- Joins a rotor's seat to the end of its arm, and houses the speed controller between them.
- Datum: rotor axis, and the height of the arm tube's axis. Distances run inboard.
- Arm block: 24 mm wide, from 58 to 67 mm inboard, heights -11.5 to 13. M2.5 threads in both sides, 62.5 mm inboard, at heights 9.5 and -8.
- Motor seat: underside at height 39. Lugs 24 mm across their outer faces, 4 to 20 mm inboard; M2.5 threads at 8 and 16 mm, height 35.3.
- Controller: 45 × 22.5 × 9 mm on 1 mm foam tape. It needs air, and access from above under a light screwed cover.
- Full thrust: 15 N upward at the rotor.
- 1,200 a year; no moulds.

Two side walls and a floor can be one piece of sheet. I laser-cut it from 1.9 mm aluminium 5052-H32, which bends well, and fold up both cheeks.

The floor climbs at 38° from the block's lower edge to below the seat. Its 54 mm takes the 45 mm controller and leaves 9 mm for leads. Outside width is 28 mm. The 24.2 mm inside clears block and lugs by 0.1 mm a side, and the controller by 0.85 mm.

Thrust acts 62.5 mm from the block's screws: 15 × 62.5 / 17.5 = 54 N between upper and lower pairs, or 27 N a screw with two cheeks. That is light work for M2.5 in this sheet.

Where the cheeks overrun the floor below the seat, they start over 4 mm above its underside, clear of the bend, which ends at 3.8 mm. By the block they don't: their lower corner, 60 mm inboard, comes down to 3.2 mm. That puts 0.6 mm of it in the bend, where the inside curves in by 0.1 mm and touches the block. Move this corner to 62 mm inboard before the sheet is cut; it then stays 4.3 mm up. Two windows in each cheek let air in and save mass. Four M2 threads near the top hold the cover, and the edge dips 1.1 mm beside them to clear the cover's bends.

CAD program (FreeCAD, mm):

```python
"""Mount channel. The sloping box for the speed controller, bent from sheet."""

import math
import FreeCAD as App
import Part
from FreeCAD import Vector

CLEAR = {2: 2.2, 2.5: 2.7, 3: 3.2}
BLOCK_X = -67
BLOCK_TOP = 13
BLOCK_LOW = -11.5
BLOCK_SCREW_X = -62.5
BLOCK_SCREW_Z = (9.5, -8)
RAMP = 38
RAMP_FOOT = (-55, BLOCK_LOW)  # where the channel's floor begins
CHANNEL_T, CHANNEL_W, CHANNEL_L = 1.9, 28, 54
CHEEK_WINDOWS = [(32.5, 12, 17, 10, 3), (11, 13, 8, 7, 3)]  # along, above the floor, length, height, corner
KNEE_X = -57  # where the cover starts to climb
COVER_T = 0.91
COVER_EAR_W = 7
COVER_EAR_AT = (7, 33)
COVER_SCREW_DROP = 4.2
SEAT_T = 3
SEAT_TOP = 42
SEAT_UNDER = SEAT_TOP - SEAT_T
LUG_X = (-20, -4)
LUG_H = 7
LUG_SCREW_X, LUG_SCREW_Z = (-16, -8), SEAT_UNDER - 3.7


def whole(half):
    """A symmetric outline from its half."""
    return [*half, *((-x, y, r) for x, y, r in reversed(half))]


def rounded(corners):
    """A face through the corners (x, y, radius)."""
    points = [Vector(x, y, 0) for x, y, _ in corners]
    arcs = []
    for k, (point, corner) in enumerate(zip(points, corners)):
        radius = corner[2]
        if radius == 0:
            arcs.append((point, point, point))
            continue
        back, on = (points[k - 1] - point).normalize(), (points[(k + 1) % len(points)] - point).normalize()
        half = back.getAngle(on) / 2
        run = radius / math.tan(half)
        arcs.append((point + back * run, point + (back + on).normalize() * (radius / math.sin(half) - radius), point + on * run))
    edges = []
    for (start, middle, end), after in zip(arcs, [*arcs[1:], arcs[0]]):
        if (end - start).Length > 1e-6:
            edges.append(Part.Arc(start, middle, end).toShape())
        edges.append(Part.LineSegment(end, after[0]).toShape())
    return Part.Face(Part.Wire(edges))


SLOPE = Vector(math.cos(math.radians(RAMP)), 0, math.sin(math.radians(RAMP)))
SLOPE_UP = Vector(-SLOPE.z, 0, SLOPE.x)
TILT = App.Rotation(Vector(0, 1, 0), -RAMP)
FLOOR = App.Placement(Vector(RAMP_FOOT[0], 0, RAMP_FOOT[1]), TILT)  # the channel's underside
ROOF = App.Placement(Vector(KNEE_X, 0, BLOCK_TOP), TILT)  # the cover's underside
CHEEK_SCREWS = [*((BLOCK_SCREW_X, z) for z in BLOCK_SCREW_Z), *((x, LUG_SCREW_Z) for x in LUG_SCREW_X)]


def on(plane, along, above):
    """The x and z of a point along and above a sloping plane."""
    point = plane.multVec(Vector(along, 0, above))
    return point.x, point.z


EAR_SCREWS = [on(ROOF, along, -COVER_SCREW_DROP) for along in COVER_EAR_AT]


def cheek_outline():
    """The channel seen from the side; its top edge dips under the cover's ears."""
    past_bend, half, dip = 2 * CHANNEL_T + 0.5, COVER_EAR_W / 2 + 0.7, -COVER_T - 0.2
    dips = [(*on(ROOF, at + along, above), 0) for at in COVER_EAR_AT for along, above in ((-half, 0), (-half, dip), (half, dip), (half, 0))]
    shoulder = KNEE_X + (SEAT_UNDER - BLOCK_TOP) * SLOPE.x / SLOPE.z
    return [(BLOCK_X, BLOCK_LOW, 1), (BLOCK_X, BLOCK_TOP, 1), (KNEE_X, BLOCK_TOP, 0), *dips, (shoulder, SEAT_UNDER, 0), (LUG_X[1], SEAT_UNDER, 1), (LUG_X[1], SEAT_UNDER - LUG_H + 1.5, 2),
            (*on(FLOOR, CHANNEL_L, past_bend), 0), (*on(FLOOR, CHANNEL_L, -1), 0), (*on(FLOOR, 0, -1), 0), (*on(FLOOR, 0, past_bend), 0), (RAMP_FOOT[0] - 5, BLOCK_LOW, 1)]


def disc(x, z, radius):
    return Part.Face(Part.Wire(Part.makeCircle(radius, Vector(x, z, 0))))


def cheek():
    openings = []
    for along, above, length, height, corner in CHEEK_WINDOWS:
        openings.append(rounded([(*on(FLOOR, along + i * length / 2, above + j * height / 2), corner)
                                 for i, j in ((-1, -1), (1, -1), (1, 1), (-1, 1))]))
    openings += [disc(x, z, CLEAR[2.5] / 2) for x, z in CHEEK_SCREWS]
    openings += [disc(x, z, 2 / 2) for x, z in EAR_SCREWS]  # M2 through
    return rounded(cheek_outline()).cut(openings).Faces[0]


def along_slope(face):
    """A cross-section run along the slope, well past both ends of the channel."""
    place = App.Placement(FLOOR.Base - SLOPE * (2 * CHANNEL_L), App.Rotation(Vector(0, 1, 0), SLOPE_UP, SLOPE, "ZXY"))
    return face.transformed(place.toMatrix()).extrude(SLOPE * (4 * CHANNEL_L))


outside = along_slope(rounded(whole([(CHANNEL_W / 2, 0, 2 * CHANNEL_T), (CHANNEL_W / 2, 40, 0)])))
inside = along_slope(rounded(whole([(CHANNEL_W / 2 - CHANNEL_T, CHANNEL_T, CHANNEL_T), (CHANNEL_W / 2 - CHANNEL_T, 41, 0)])))

upright = App.Placement(Vector(0, -CHANNEL_W, 0), App.Rotation(Vector(1, 0, 0), 90))
side = cheek().transformed(upright.toMatrix()).extrude(Vector(0, 2 * CHANNEL_W, 0))

channel = outside.cut(inside).common(side)

result = channel
Part.show(result)
```
